One ring a year is needed to finish the top of an upright neck on an underwater platform and to give its removable cap a seat. The neck is a stainless tube of 254 mm outside diameter with a 2.5 mm wall, and the ring sits on its end, on the same axis. From the ring's top face, the cap's plug, 159 mm in diameter, reaches 20 mm down, and twelve M10 bolts on a 200 mm circle reach 10 mm down; the load is only the cap, a socket and the pull of a plug, a few hundred newtons in fresh water.

Thread length decides the thickness here, since the load is small. With 12 mm of plate, bolts that reach 10 mm down have one diameter of thread and do not come out underneath.

The mouth is 160 mm, which leaves the cap's plug 0.5 mm all round. The twelve threads lie on their 200 mm circle, inside the tube, and the tube's end meets solid plate between them and the rim. The ring goes on to 350 mm outside, where eight clearance holes of 11 mm lie on a 320 mm circle.

The material is stainless 304, like the tube it is welded to. A flat ring needs no turning: the laser cuts both circles, and the holes are drilled and tapped in a jig, because a thread wants a cleaner wall than a cut one. Both rims are chamfered 0.5 mm, since hands and cables pass over them.

CAD program (FreeCAD, mm):

```python
"""Neck flange. Its underside, which sits on the tube's end, lies on z = 0, and its top face on z = 12."""

from math import cos, radians, sin
import FreeCAD as App
import Part
from FreeCAD import Vector

EDGE_BREAK = 0.5
NECK_FLANGE = 12
NECK_TOP_D = 350
NECK_TOP_PCD = 320
NECK_CAP_PCD = 200
NECK_MOUTH = 160
CLEAR = {3: 3.2, 4: 4.5, 5: 5.5, 6: 6.6, 8: 9, 10: 11, 12: 13.5, 16: 17.5, 20: 21}


def polar(r, bearing):
    return Vector(r * cos(radians(bearing)), r * sin(radians(bearing)), 0)


def ring(pcd, count, start=0):
    return [polar(pcd / 2, start + 360 * k / count) for k in range(count)]


def holes(plate, points, d, depth):
    return plate.cut([Part.makeCylinder(d / 2, depth, point) for point in points])


def break_edges(plate):
    """Chamfers the edges that a plate has so far."""
    return plate.makeChamfer(EDGE_BREAK, [edge for edge in plate.Edges if isinstance(edge.Curve, Part.Circle)])


plate = Part.makeCylinder(NECK_TOP_D / 2, NECK_FLANGE)
plate = plate.cut(Part.makeCylinder(NECK_MOUTH / 2, NECK_FLANGE))
plate = break_edges(plate)
plate = holes(plate, ring(NECK_TOP_PCD, 8), CLEAR[10], NECK_FLANGE)
plate = holes(plate, ring(NECK_CAP_PCD, 12), 10, NECK_FLANGE)

result = plate
Part.show(result)
```
